Hoses join a small liquid trap in a vacuum line at three places, and each needs a fixed tail.

- Hose: 13 mm bore, 21 mm outside, wire-reinforced silicone, held by a worm-drive clip 9 mm wide.
- The trap has 14.2 mm holes. Two are in the side of a 76.1 mm stainless tube with a 3 mm wall, one in a flat 8 mm stainless end plate.
- Air at 10 m³/h, up to 0.95 bar below atmosphere, with brine and foam; one tail only drains liquid.
- Bore at least 10 mm.
- The joint to the trap is permanent and must be airtight.
- 180 a year, three per machine.

One turned piece can serve all three holes. I make it from stainless 304 bar, so it can be welded to the trap. It stands up to brine that is rinsed out after use; brine left standing can pit it.

A 14 mm spigot, 4 mm long, drops into the hole and locates the piece for welding; it just passes the tube's 3 mm wall. Above it an 18 mm collar covers the hole's edge. On the curved tube the collar's rim stands off by about 1 mm, which the weld fills. The collar is 12 mm long, so hose and clip sit clear of the weld, and it gives the hose a stop.

The tail is 14 mm, 1 mm over the hose's bore, and ends in a lip that widens to 15.5 mm. Its 28 mm length takes the 9 mm clip behind the lip with room to spare. The bore is 10 mm straight through, the least allowed, which leaves a 2 mm wall in the tail; air passes at about 35 m/s.

The lip's 4 mm form a cone, from 15.5 mm at the back to 12.5 mm at the tip, 0.5 mm under the hose's bore. A plain lip with a 0.3 mm chamfer would be too blunt: its end would be 14.9 mm across, 1.9 mm over the bore, and the hose would have nothing to start on. The cone still leaves a wall of 1.25 mm at the tip, or 0.95 mm at the very end, where the bore's edge is chamfered.

CAD program (CadQuery, mm):

```python
"""Hose nipple."""

import cadquery as cq

BARB = 14
TIP = 12.5  # under the hose's 13 mm bore, so that the hose can start
EDGE = 0.3

collar = cq.Workplane("XY").circle(18 / 2).extrude(12).edges("%CIRCLE").chamfer(EDGE)

# a cone that leads the hose on, with its back edge chamfered
bead = (
    cq.Workplane("XZ")
    .polyline(
        [
            (0, 36),
            ((BARB + 1.5) / 2 - EDGE, 36),
            ((BARB + 1.5) / 2, 36 + EDGE),
            (TIP / 2, 40),
            (0, 40),
        ]
    )
    .close()
    .revolve()
)

nipple = (
    cq.Workplane("XY", origin=(0, 0, -4))
    .circle(BARB / 2)
    .extrude(40)
    .faces("<Z")
    .edges()
    .chamfer(EDGE)
    .union(collar)
    .union(bead)
    .faces(">Z")
    .workplane(origin=(0, 0, 0))
    .hole(10)
    # both rims of the bore
    .edges(cq.selectors.RadiusNthSelector(0))
    .chamfer(EDGE)
)

result = nipple
```
